In a drone's landing gear, a 30 mm cross tube must be propped against a flat plate under the frame. The plate's face lies 69 mm above the cross tube's axis, and the prop rises at 30° to the level, square to the cross tube; both neighbours are weldable aluminium, and the plate is 32 mm wide. A landing on the end of one foot pushes along the prop with 2.1 kN, or pulls with 0.8 kN. Make 320 a year, for outdoor use.

The force runs along the line between two welds, so a plain tube is right. At 30° a rise of 69 mm puts 138 mm between the cross tube's axis and the plate, measured along the prop.

I take 25 × 2 mm in 6061, the neighbours' kind of metal. Its 144 mm² see 2,100 / 144 = 15 MPa, which leaves room for the loss of strength beside the welds; so short a tube doesn't buckle.

The ends do the fitting. The lower one is coped to the 30 mm cross tube, so the weld runs all round without gaps. The upper one is sawn at 30° to the axis and lies flat on the plate, with a footprint 50 mm long and 25 mm wide that leaves 3.5 mm each side for the weld. A 3 mm hole near the middle lets hot gas out, as both ends are closed by welding. Left open, it would also let in rain, which can't drain from the tube's lower half; so the hole is closed with sealant after welding and painting. The model shows it open, as the welder needs it.

The part in CadQuery (millimetres):

```python
"""Gear brace. It lies along x here, with the cross tube's axis on z; in place, x rises at 30 degrees to the plate."""

import math
import cadquery as cq

BEAM_H = 80
FRAME_Z = BEAM_H / 2
DECK_T = 3
DECK_Z = FRAME_Z + DECK_T
CROSS_D = 30
CROSS_Z = -120
LEG_D = 25
GEAR_WALL = 2
BRACE_ANGLE = 30
PAD_T = 8
VENT_D = 3
BRACE_L = (-DECK_Z - PAD_T - CROSS_Z) / math.sin(math.radians(BRACE_ANGLE))


def tube(d, wall, length):
    return cq.Workplane("YZ").circle(d / 2).circle(d / 2 - wall).extrude(length)


def coped(d, wall, length):
    cross = cq.Workplane("XY").circle(CROSS_D / 2).extrude(1.5 * d, both=True)
    vent = cq.Workplane("XY").center(length / 2, 0).circle(VENT_D / 2).extrude(d)
    return tube(d, wall, length).cut(cross).cut(vent)  # weld vent, closed with sealant after painting


# the slanted end, where the brace meets the plate
run = LEG_D / math.tan(math.radians(BRACE_ANGLE))
beyond = (
    cq.Workplane("XY")
    .polyline([(BRACE_L - run, LEG_D), (BRACE_L + run, -LEG_D), (BRACE_L + run, LEG_D)])
    .close()
    .extrude(LEG_D, both=True)
)

brace = coped(LEG_D, GEAR_WALL, BRACE_L + LEG_D).cut(beyond)

result = brace
```
